This connecting rod links a crank to the piston of a reciprocating knife in a cloth-cutting head.

- Crank radius 12.5 mm, speed 6,000 rpm.
- Distance between the two axes: 140 mm.
- Crank end: a sealed ball bearing 6201, 12 x 32 x 10 mm.
- Piston end: a bronze bush, 8 x 10 x 19 mm, which swings inside a 22 mm round bore.
- The parts that go up and down load it with up to 730 N, in both directions.
- Keep it light, since half of what it adds to the moving mass can't be balanced.
- The head is closed against lint, but warm.
- The machine sells 150 a year, with one rod in each.

At this speed the rod's own weight matters as much as its load, so I mill it from 7075-T6. It comes to about 40 g.

It is 10 mm thick throughout, the width of the bearing, so both faces are flat and the eyes are bored in one setting. The big eye is 40 mm across, which leaves 4 mm round the bearing. The small eye is 16 mm; with its 10 mm thickness the diagonal is 19 mm, inside the 22 mm bore.

The shank is 7 x 10 mm. Pull and push give 730 / 70 = 10 MPa. Its sideways swing adds about 15 MPa of bending, so there is a wide margin for fatigue. Fillets of 10 mm lead into the eyes.

The bearing seat has 0.025 mm of play for retaining compound, because a press fit would squeeze the thin outer ring.

The model, in FreeCAD:

```python
"""Conrod."""

import FreeCAD as App
import Part
from FreeCAD import Vector

DOWN = Vector(0, 0, -1)
BOND = 0.025
BEARING_6201 = (12, 32, 10)
ROD_LENGTH = 140


def drill(part, spot, way, d, depth, lead=0):
    part = part.cut(Part.makeCylinder(d / 2, depth, spot, way))
    if lead:
        part = part.cut(Part.makeCone(d / 2 + lead, d / 2, lead, spot, way))
    return part


def link(length, ends, shank, width):
    bar = Part.makeBox(length, shank, width, Vector(0, -shank / 2, 0))
    eyes = [Part.makeCylinder(d / 2, width, Vector(x, 0, 0)) for x, d in zip((0, length), ends)]
    body = bar.multiFuse(eyes).removeSplitter()
    corners = [
        e for e in body.Edges
        if e.BoundBox.ZLength > width - 0.01
        and e.BoundBox.XLength < 0.01
        and abs(abs(e.CenterOfMass.y) - shank / 2) < 0.01
        and e.BoundBox.YLength < 0.01
    ]
    return body.makeFillet(10, corners)


_, seat, width = BEARING_6201
rod = link(ROD_LENGTH, (seat + 8, 16), 7, width)
rod = drill(rod, Vector(0, 0, width), DOWN, seat + BOND, width, 0.3)
rod = drill(rod, Vector(ROD_LENGTH, 0, width), DOWN, 10, width, 0.3)

result = rod
Part.show(result)
```
